Five times a year we need the shaft that joins a rover's drive spindle to its right wheel, whose two hubs can turn against each other. Measure from the spindle's shoulder. The spindle's stub is 20 mm in diameter and 38 mm long, with M6 threads across it at 10 and 28 mm.

The driven hub has a 17 mm square bore from 80.5 to 114.5 mm and must be located endways at 80.5. Its nose, bored 25 mm, reaches back to 53 mm. The other hub turns on two bushes of 16 mm bore that end at 150.5 mm, and a cap on the shaft's end keeps it on with slight end play.

The shaft carries 14 N m and, in jolts, 590 N at the wheel's middle, 115 mm out; half of that may hang on the free hub, at 147 mm. The wheel should come off whole, on dusty ground, with a simple key.

Every step gets smaller toward the tip, so both hubs slide on from one end. I turn it from 41 mm hexagon bar in 6061-T6 and mill the square.

The hexagon is 51.1 mm long, just short of the hub's nose, and bored 20 mm for the stub. Two M6 cross screws sit in counterbores with their seats 14 mm from the axis, so the heads lie under the flat. Undo them and the wheel comes off. At 14 N m each takes 700 N in shear.

A 24 mm neck runs inside the nose and ends in a shoulder at 80.5 mm that locates the driven hub. At its inner end a jolt gives 590 × 64 = 38 N m, or 28 MPa. The square is 16.94 mm, with corners turned to 22 mm.

The tip is 15.96 mm for the bushes. Half a jolt at 147 mm bends it with 295 × 33 = 9.7 N m, about 24 MPa. It ends at 150.9 mm, which leaves 0.4 mm of end play under the cap. An M5 thread holds the cap.

CAD program (CadQuery, mm):

```python
"""Wheel shaft. On the right it drives the inner hub."""

from math import cos, radians, tan
import cadquery as cq

CLEAR = {3: 3.4, 4: 4.5, 5: 5.5, 6: 6.6}  # clearance holes, ISO 273 medium
COARSE = {3: 0.5, 4: 0.7, 5: 0.8, 6: 1}  # ISO 261 pitches
LEAD_IN = 0.5
BODY_L = 456
END_X = BODY_L / 2
HOUSING_L = 50
SPINDLE_L = 98
STUB_D = 20
STUB_L = 38
COUPLING_SCREWS = (10, 28)  # from the spindle's shoulder
BOSS_H = 2
PLATE_T = 10
HOUSING_X = END_X - HOUSING_L
MOTOR_X = HOUSING_X - PLATE_T
SPINDLE_X = MOTOR_X + BOSS_H + 1
SHAFT_X = SPINDLE_X + SPINDLE_L - STUB_L
WHEEL_X = 346
STRIP_W = 60
LANE_GAP = 4
HUB_L = 34
HUB_GAP = 1
SHAFT_NECK_D = 24
SQUARE = 17
SQUARE_PLAY = 0.06
SQUARE_CORNER_D = 22
TIP_D, TIP_PLAY, END_FLOAT = 16, 0.04, 0.4
BUSH_FLANGE_T = 1
LEFT_FLANGE_T = 1.5
HEX_FLATS, HEX_BORE_L, COUPLING_SEAT, COUPLING_SEAT_D = 41, 40, 14, 11
HEX_DRILL, HEX_DRILL_L = 18, 41
CAP_TAP_L = 14
CAP_DRILL_L = 17
HUB_TOP = (LANE_GAP - HUB_GAP) / 2 + STRIP_W
HUB_SEAT_Z = WHEEL_X - HUB_GAP / 2 - HUB_L - SHAFT_X
HEX_L = HUB_SEAT_Z + HUB_L - HUB_TOP - LEFT_FLANGE_T - END_FLOAT
SQUARE_L = HUB_L - 0.5
LEFT_SQUARE_Z = HUB_SEAT_Z + HUB_L + HUB_GAP
SHAFT_L = LEFT_SQUARE_Z + HUB_L + BUSH_FLANGE_T + END_FLOAT


def half_section(points):
    """A closed outline of (radius, z) points, to revolve."""
    return cq.Workplane("XZ").polyline(points).close()


def hexagon_outline():
    """Radius and z of what is turned; the corners are bevelled at 30 degrees."""
    flat, corner = HEX_FLATS / 2 - LEAD_IN, HEX_FLATS / 2 + 4
    bevel = (corner - flat) * tan(radians(30))
    return [(flat, 0), (corner, bevel), (corner, HEX_L - bevel), (flat, HEX_L)]


def wheel_shaft_outline():
    tip, square_end = (TIP_D - TIP_PLAY) / 2, HUB_SEAT_Z + SQUARE_L
    return [
        *hexagon_outline(),
        (SHAFT_NECK_D / 2, HEX_L),
        (SHAFT_NECK_D / 2, HUB_SEAT_Z),
        (SQUARE_CORNER_D / 2, HUB_SEAT_Z),
        (SQUARE_CORNER_D / 2, square_end - 1),
        (SQUARE_CORNER_D / 2 - 1, square_end),
        (tip, square_end),
        (tip, SHAFT_L - LEAD_IN),
        (tip - LEAD_IN, SHAFT_L),
    ]


turned = half_section([(0, 0), *wheel_shaft_outline(), (0, SHAFT_L)]).revolve()

around_square = (
    cq.Workplane("XY", origin=(0, 0, HUB_SEAT_Z))
    .circle(HEX_FLATS)
    .rect(SQUARE - SQUARE_PLAY, SQUARE - SQUARE_PLAY)
    .extrude(SQUARE_L)
)

bore = half_section([
    (0, 0),
    (STUB_D / 2 + LEAD_IN, 0),
    (STUB_D / 2, LEAD_IN),
    (STUB_D / 2, HEX_BORE_L),
    (HEX_DRILL / 2, HEX_BORE_L),
    (HEX_DRILL / 2, HEX_DRILL_L),
    (0, HEX_DRILL_L),
]).revolve()

shaft = (
    cq.Workplane("XY")
    .polygon(6, HEX_FLATS / cos(radians(30)))
    .extrude(SHAFT_L)
    .intersect(turned)
    .cut(around_square)
    .cut(bore)
)

shaft = (
    shaft.copyWorkplane(cq.Workplane("ZX", origin=(0, HEX_FLATS / 2, 0)))
    .pushPoints([(z, 0) for z in COUPLING_SCREWS])
    .cboreHole(CLEAR[6], COUPLING_SEAT_D, HEX_FLATS / 2 - COUPLING_SEAT, HEX_FLATS / 2)
)

result = (
    shaft.faces(">Z").workplane(origin=(0, 0, SHAFT_L))
    .hole(5, CAP_TAP_L)
    .faces(">Z").workplane(origin=(0, 0, SHAFT_L))
    .hole(5 - COARSE[5], CAP_DRILL_L)
)
```
